- Stops the two halves of a telescoping shin from turning, so that the toes stay forward. One sits on each side.
- Radii from the shin's axis: the anodised aluminium inner tube's surface is at 15 mm; its groove is 6.05 mm wide with its floor at 13.4 mm. The aluminium barrel round it runs from 15.3 to 18.5 mm, and a removable sleeve starts at 18.8 mm.
- The key stays with the barrel while the groove slides 40 mm past. Whatever enters the groove must keep within 30 mm of length.
- An opening right through the barrel may be 15 mm long at most, because a guide ring loads the wall close by.
- Twist: 15 N m, shared by two keys.
- It must come out from outside for service. Greased, -10 to 50 °C.
- 200 a year.

Each key takes 15,000 / (2 × 14.2) = 530 N on its flank. The tongue is 13.97 mm long with round ends, so 8 mm of it is straight, and about 1.2 mm of depth bears at the flank: 55 MPa. Phosphor bronze stands that and runs well on anodised aluminium.

The tongue is 5.97 mm wide, which leaves 0.08 mm in the groove, or 0.3 degree at the toes. It is 3.5 mm deep and stops 0.1 mm above the groove's floor.

A head of 32.9 × 8.9 × 1.2 mm spreads the fixing beyond the short opening. Two countersunk M2 screws stand 27 mm apart, so their tips stay inside the 30 mm allowed. The head lies in the barrel with nothing to grip it by, so an M3 thread in its middle lets a screw draw it out. All of it is milled from one side and the back.

CAD program (FreeCAD, mm):

```python
"""Guide key. z = 0 is the underside of its head, 17 mm from the shin's axis; z points outward, and y runs along the shin."""

import FreeCAD as App
import Part
from FreeCAD import Vector

SUNK_M2 = (2.2, 4.5)
KEYWAY_FLOOR = 13.4
KEY_L = 14
KEY_W = 6
KEY_HEAD = (33, 9)
KEY_SEAT = 17
KEY_TOP = 18.2
KEY_SCREWS = [(0, -13.5), (0, 13.5)]
KEY_DRAW = 3


def countersunk(d, head, depth):
    """A through hole with a 90 degree countersink, down from the origin."""
    sink = (head - d) / 2
    hole = Part.makeCylinder(d / 2, depth - sink, Vector(0, 0, -depth))
    return hole.fuse(Part.makeCone(d / 2, head / 2, sink, Vector(0, 0, -sink)))


def key_plan(length, width):
    r = width / 2
    y = length / 2 - r
    return Part.Face(Part.Wire([
        Part.LineSegment(Vector(r, -y, 0), Vector(r, y, 0)).toShape(),
        Part.Arc(Vector(r, y, 0), Vector(0, y + r, 0), Vector(-r, y, 0)).toShape(),
        Part.LineSegment(Vector(-r, y, 0), Vector(-r, -y, 0)).toShape(),
        Part.Arc(Vector(-r, -y, 0), Vector(0, -y - r, 0), Vector(r, -y, 0)).toShape(),
    ]))


KEY_REACH, KEY_PLAY = KEY_SEAT - KEYWAY_FLOOR - 0.1, 0.03
head_height = KEY_TOP - KEY_SEAT

key = key_plan(KEY_L - KEY_PLAY, KEY_W - KEY_PLAY).extrude(Vector(0, 0, -KEY_REACH))
head = key_plan(*(size - 0.1 for size in KEY_HEAD)).extrude(Vector(0, 0, head_height))
key = key.fuse(head).removeSplitter()

key = key.cut(Part.makeCylinder(KEY_DRAW / 2, KEY_REACH + head_height + 2, Vector(0, 0, -KEY_REACH - 1)))
for x, y in KEY_SCREWS:
    key = key.cut(countersunk(*SUNK_M2, KEY_REACH).translated(Vector(x, y, head_height)))

result = key.removeSplitter()
Part.show(result)
```
